- One of two pins on which a crawler's lifting handle swings. The pin turns with the handle.
- Datum: the outer face of the saddle that carries it.
- Saddle: a wall 3.3 mm thick with a 7.2 mm bore. Behind it a rubber ring, 6.3 mm bore and 8 mm long, grips the pin so that the handle stays where it is put.
- Handle foot: a flat 2.8 mm thick with its inner face 7.6 mm outside the datum, fixed by an M5 × 8 screw.
- The handle ties both pins together, so neither can move outward.
- Load: 188 N, square to the pin, at the foot.
- Outdoors and in sewage. 300 a year.

The pin is pushed in from outside and needs no clip, since the handle itself holds it. Its journal is 7 mm, free in the 7.2 mm bore and a squeeze in the 6.3 mm rubber. It has a 1 mm chamfer to open the ring, and it runs the ring's whole length.

Outside, a 10 mm barrel starts 0.2 mm off the saddle and ends at the foot. The short saddle wall acts as a pivot, so bending grows toward the handle: 188 N × 9.3 mm = 1.7 N m at the joint. The barrel's face, 8 mm across the flats, and the M5's clamp hold that.

The thread is 6.5 mm deep for the 5.2 mm that the screw enters. Two flats, 8 mm across and 4 mm long, take a spanner while it is tightened. It is turned and tapped from 316 bar, then the flats are milled.

The part in CadQuery (millimetres):

```python
"""Bail pin. It turns with the bail, the lifting handle, in a saddle; z is the distance from the middle of the crawler, and the saddle's outer face is at z = 23."""

import math
import cadquery as cq

PITCH = {2: 0.4, 2.5: 0.45, 3: 0.5, 4: 0.7, 5: 0.8, 6: 1, 8: 1.25}
BAIL_D = 7
BAIL_Y = 32
BAIL_GAP = 11.7
BAIL_BARREL = 10
BAIL_EYE_THREAD = 6.5
EYE_T = 0.4 * BAIL_D
SADDLE = (25, 13, 12)
SADDLE_Y = 16.5


def drill_point(d):
    return d / 2 / math.tan(math.radians(70))


def tapped(size, depth):
    """Blind thread, drilled two pitches deeper."""
    pitch = PITCH[size]
    core, drilled = (size - pitch) / 2, depth + 2 * pitch
    return (
        cq.Workplane("XZ")
        .polyline([
            (0, 0),
            (size / 2, 0),
            (size / 2, -depth),
            (core, -depth),
            (core, -drilled),
            (0, -drilled - drill_point(2 * core)),
        ])
        .close()
        .revolve(360, (0, 0), (0, 1))
    )


shoulder, face = SADDLE_Y + SADDLE[1] / 2 + 0.2, BAIL_Y - EYE_T / 2

shank = (
    cq.Workplane("XY", origin=(0, 0, BAIL_GAP))
    .circle(BAIL_D / 2)
    .extrude(shoulder - BAIL_GAP)
    .faces("<Z").edges().chamfer(1)
)
barrel = (
    cq.Workplane("XY", origin=(0, 0, shoulder))
    .circle(BAIL_BARREL / 2)
    .extrude(face - shoulder)
    .faces(">Z").edges().chamfer(0.3)
)
flats = (
    cq.Workplane("XY", origin=(0, 0, face))
    .pushPoints([(0, -5), (0, 5)])
    .rect(12, 2)
    .extrude(-4)
)
pin = (
    shank.union(barrel)
    .cut(flats)
    .cut(tapped(5, BAIL_EYE_THREAD).translate((0, 0, face)))
)

result = pin
```
